- At the end of an air cylinder's stroke, this ring closes round a boss on the piston and traps the chamber's air. When the piston reverses, it must let supply air through freely, with no other valve.
- Boss: 20 mm across, entering at up to 1 m/s, with a nose that tapers to 17.8 mm.
- Seat: a recess 31.5 mm across and 5.5 mm deep. Its floor has a 22.5 mm throat in the middle, which leads to the port. A ring-shaped channel starts at 26.4 mm and leads to the throttle; it must stay open to the chamber.
- A flat disc with a 23 mm hole covers the recess on the chamber's side.
- Trapped air: up to 16 bar.
- Greased at assembly, unlubricated air; -10 to +60 °C.
- Two per cylinder, 20,000 a year.

The ring has to seal one way and open the other, so I let it float and act as its own check valve. It is moulded in TPU of 90 Shore A, which stands the rubbing of the boss.

The lip is 0.8 mm thick at its edge and 19.2 mm across, so it grips the boss by 0.4 mm all round. It leans toward the chamber, with a groove behind it, and trapped air presses it on harder. The heel lies on the floor round the throat and ends at 25.3 mm, short of the throttle's channel.

Six ribs centre the ring in its recess, 0.25 mm clear of the wall. Their tops stand 4.8 mm above the recess's floor and leave 0.7 mm of float. On reversal the heel lifts and opens π x 22.5 x 0.7 = 49 mm². Air then passes between the ribs and over the lip, which stays 1 mm below the ribs' tops and so can't close against the disc.

The part in CadQuery (millimetres):

```python
"""Cushion seal. The lip grips the cushion boss. Air from the port lifts the heel off its seat and passes between the ribs."""

import math
import cadquery as cq

BREAK = 0.3
CUSHION_SEAL_D, CUSHION_HEEL_D, CUSHION_LIP_D = 25.6, 21.2, 19.2
CUSHION_SEAL_HEIGHT, CUSHION_HEEL, CUSHION_LIP = 3.8, 1.6, 0.8
RIBS, RIB_ROOT_D, RIB_D, RIB_WIDTH, RIB_CORNER, RIB_START, RIB_TOP = 6, 24.6, 31, 1.6, 0.4, 1, 4.8
SOFT_DRAFT = 2


def rise(length, angle):
    return length * math.tan(math.radians(angle))


outer, lip, top = CUSHION_SEAL_D / 2, CUSHION_LIP_D / 2, CUSHION_SEAL_HEIGHT
wall = outer - CUSHION_LIP
seal = (
    cq.Workplane("XZ")
    .polyline([(CUSHION_HEEL_D / 2, 0), (outer - rise(top, SOFT_DRAFT), 0), (outer, top), (wall, top), (wall - BREAK, CUSHION_HEEL),
               (wall - CUSHION_LIP, CUSHION_HEEL), (lip + CUSHION_LIP, top), (lip, top)])
    .close()
    .revolve(360, (0, 0, 0), (0, 1, 0))
)
ribs = (
    cq.Sketch()
    .parray((RIB_ROOT_D + RIB_D) / 4, 0, 360, RIBS)
    .rect((RIB_D - RIB_ROOT_D) / 2, RIB_WIDTH)
    .reset()
    .vertices()
    .fillet(RIB_CORNER)
    .reset()
)
rib_plane = cq.Workplane("XY", origin=(0, 0, top))
seal = seal.union(rib_plane.placeSketch(ribs).extrude(RIB_TOP - top, taper=SOFT_DRAFT))
seal = seal.union(rib_plane.placeSketch(ribs).extrude(RIB_START - top, taper=SOFT_DRAFT))

result = seal
```
